Cover the back of an operator panel, inside a machine frame; one each, 20 a year. A frame post closes the first 40 mm behind the panel on one side; a separate door closes the rest.

Sizes run forward from the post's face (F), up from the panel's lower edge (U) and inward from the panel's back (D).
- Panel: F 0 to 180, U 0 to 220. Buttons reach D 40, plus wiring.
- Four pillars with M4 threads end at D 118.5: F 22 and 162, U 73 and 205.
- Cables drop through a 22 mm grommet at F 67, D 85.
- Door hinges: M3 screws at F 10.5, in pairs 32 mm apart, centred at U 48 and 187, on the face opposite the panel.
- Door lock: axis at D 68, U 35. Its tongue, 2 mm thick and 14 wide, swings down 36 mm at F 19.5.

No wiring may be touched with the door shut.

Panel, post and door already close two sides, so the cover needs only a back and three walls. I cut it from 1.52 mm DC01 and fold it: a back of 176 x 217 mm with walls 120 mm deep at top, bottom and front. The walls end at the panel, and 120 mm leaves about 80 behind the buttons for cable bends. Steel is cheap, folds tightly and takes paint.

Four 5 mm holes in the back meet the pillars, so M4 screws hold the box with no flange round its edge.

The hinge holes are 4.2 mm, for clinch nuts: the sheet is too thin to tap, and loose nuts would have to be held inside the door's opening, where they could drop among the wiring. The floor has a 22 mm hole for the grommet, straight above the cables' way down.

The floor also serves as the lock's keeper. The tongue reaches 36 mm from an axis 34 mm above it, so it drops through a 40 x 3 mm slot and holds the door with no extra catch.

CAD program (CadQuery, mm):

```python
"""Panel box. Its x runs to the front from the post's face, y up from the floor's underside, and z from the back toward the panel:
x = F, y = U - 1 and z = 120 - D. In these axes the wall at FRONT is the floor, BACK the top and RIGHT the front wall."""

import cadquery as cq

CLINCH = {3: (4.2, 6.3, 1.5), 4: (5.4, 7.9, 2)}  # self-clinching nuts: hole in the sheet, body and its height
PROFILE = 40
HALF = PROFILE / 2
FRAME_W = 740
FRAME_D = 700
POST_Y = FRAME_D / 2 - HALF
SHEET_T = 1.52
PANEL_BOX_Y = (134, POST_Y - HALF)
PANEL_BOX_Z = (1063, 1280)
PANEL_BOX_D = 120
PILLARS = [(y, z) for y in (148, 288) for z in (1135, 1267)]
PANEL_HINGE_ZS = (1110, 1249)
PANEL_LOCK_AT = (52, 34)
PANEL_GROMMET = (-285, 243)
HINGE_HOLES = (-16, 16)
HINGE_HOLE_AT = 12
LOCK_DEEP = 20
TONGUE_T = 2
GROMMET_HOLE = 22


def span(ends):
    return abs(ends[1] - ends[0])


rear, low = PANEL_BOX_Y[1], PANEL_BOX_Z[0]
size_x, size_y = span(PANEL_BOX_Y), span(PANEL_BOX_Z)
inner = SHEET_T
outer = inner + SHEET_T
close = inner - 0.15  # a wall reaches this far past its bend, to meet the next wall
flat_x = size_x - outer
wall_h = PANEL_BOX_D - outer

# back sheet with the floor and the top bent up
box = (
    cq.Workplane("YZ")
    .moveTo(0, PANEL_BOX_D)
    .lineTo(0, outer)
    .tangentArcPoint((outer, 0), relative=False)
    .lineTo(size_y - outer, 0)
    .tangentArcPoint((size_y, outer), relative=False)
    .lineTo(size_y, PANEL_BOX_D)
    .lineTo(size_y - SHEET_T, PANEL_BOX_D)
    .lineTo(size_y - SHEET_T, outer)
    .tangentArcPoint((size_y - outer, SHEET_T), relative=False)
    .lineTo(outer, SHEET_T)
    .tangentArcPoint((SHEET_T, outer), relative=False)
    .close()
    .extrude(flat_x)
)

# front wall and its bend
front = (
    cq.Workplane("XZ", origin=(0, size_y - outer, 0))
    .moveTo(size_x, PANEL_BOX_D)
    .lineTo(size_x, outer)
    .tangentArcPoint((flat_x, 0), relative=False)
    .lineTo(0, 0)
    .lineTo(0, SHEET_T)
    .lineTo(flat_x, SHEET_T)
    .tangentArcPoint((size_x - SHEET_T, outer), relative=False)
    .lineTo(size_x - SHEET_T, PANEL_BOX_D)
    .close()
    .extrude(size_y - 2 * outer)
)
box = box.union(front)

# walls drawn out past the bends at the corners
side_walls = (
    cq.Workplane("XY", origin=(0, 0, outer))
    .pushPoints([((flat_x + close) / 2, y) for y in (SHEET_T / 2, size_y - SHEET_T / 2)])
    .rect(flat_x + close, SHEET_T)
    .extrude(wall_h)
)
front_wall = (
    cq.Workplane("XY", origin=(size_x - SHEET_T / 2, size_y / 2, outer))
    .rect(SHEET_T, size_y - 2 * (outer - close))
    .extrude(wall_h)
)
box = box.union(side_walls).union(front_wall)

# pillar and hinge holes in the back
pillar_holes = (
    cq.Workplane("XY")
    .pushPoints([(rear - y, z - low) for y, z in PILLARS])
    .circle(5 / 2)
    .extrude(SHEET_T)
)
hinge_holes = (
    cq.Workplane("XY")
    .pushPoints([(HINGE_HOLE_AT - SHEET_T, z + dz - low) for z in PANEL_HINGE_ZS for dz in HINGE_HOLES])
    .circle(CLINCH[3][0] / 2)
    .extrude(SHEET_T)
)
box = box.cut(pillar_holes).cut(hinge_holes)

# grommet hole and lock window in the floor
grommet_hole = (
    cq.Workplane("XZ")
    .center(rear - PANEL_GROMMET[1], PANEL_BOX_D - FRAME_W / 2 - PANEL_GROMMET[0])
    .circle(GROMMET_HOLE / 2)
    .extrude(-SHEET_T)
)
lock_window = (
    cq.Workplane("XZ")
    .center(LOCK_DEEP + TONGUE_T / 2 - SHEET_T, PANEL_LOCK_AT[0])
    .rect(TONGUE_T + 1, 40)
    .extrude(-SHEET_T)
    .edges("|Y")
    .fillet(0.5)
)
box = box.cut(grommet_hole).cut(lock_window)

result = box
```
